We need the deck that roofs the drive axle's bay on a tow tractor and carries its electronics box. Take the datum on the floor under the rear axle, x to the tail, z up.

Side plates stand at y ±390. Behind x 182 their top edge runs level at z 590 to x 230, then falls at 45° to x 330. The rear bulkhead's back face is at x -326. The tow plate spans x 310 to 330 and ends at z 488. Two axle cheeks come up from below and will be cut to suit.

The box stands on z 590. It needs four M8 threads at x -196.5 and 183.5, y ±220, and four M6 threads for its tray's rubber mounts at x -221.5 and 208.5, y ±320. Box and contents weigh about 40 kg. Tyres throw water up from below. 300 a year.

The deck has to close the bay from bulkhead to tow plate and give eight threads for the box. One sheet does both: 8 mm S235, laser cut, bent once, drilled and tapped, then powder coated with the chassis.

It is 780 mm wide, to fit between the side plates. The flat runs back from the bulkhead, and the tail end bends down 45° to follow the side plates' bevel. It lies about 3 mm below that bevel, which leaves an edge to weld against.

The thickness comes from the threads. An M8 screw gets 8 mm of engagement in the sheet itself, so no nuts are needed where nobody can reach them above the axle.

The bend has a 12 mm inside radius and starts at about x 218. That is 9 mm behind the centre of the last mount's thread, so the hole stays in flat metal.

The model, in CadQuery:

```python
"""Rear deck. Its z counts from the top of the flat, 590 above the floor; x and y are the tractor's."""

import math
import cadquery as cq

HALF_WIDTH, SIDE_T = 430, 40
INNER = HALF_WIDTH - SIDE_T
TAIL_X = 330
TAIL_BEVEL = 100
DOOR_X = (-662, -334)
REAR_WALL_T = 8
DECK_T = 8
REAR_WALL_X = DOOR_X[1]
BOX_X = (-285, 272)
TRAY_PITCH = (430, 640)


def sin(angle):
    return math.sin(math.radians(angle))


def tan(angle):
    return math.tan(math.radians(angle))


BOX_MID = sum(BOX_X) / 2
BEND_R = 12

front_x = REAR_WALL_X + REAR_WALL_T
bend_x = TAIL_X - TAIL_BEVEL - 4
inner_bend_x = bend_x - DECK_T * tan(22.5)
tail = (TAIL_X - 8, 4 - TAIL_BEVEL)

deck = (
    cq.Workplane("XZ")
    .polyline([
        (front_x, 0),
        (bend_x, 0),
        tail,
        (tail[0] - DECK_T * sin(45), tail[1] - DECK_T * sin(45)),
        (inner_bend_x, -DECK_T),
        (front_x, -DECK_T),
    ])
    .close()
    .extrude(INNER, both=True)
)

# The bend, outside and inside
deck = deck.edges(cq.selectors.NearestToPointSelector((bend_x, 0, 0))).fillet(BEND_R + DECK_T)
deck = deck.edges(cq.selectors.NearestToPointSelector((inner_bend_x, 0, -DECK_T))).fillet(BEND_R)

# Box screws and tray mounts
top = cq.Workplane("XY", origin=(BOX_MID, 0, 0))
deck = deck.copyWorkplane(top).rarray(380, 440, 2, 2).hole(8)
deck = deck.copyWorkplane(top).rarray(*TRAY_PITCH, 2, 2).hole(6)

result = deck
```
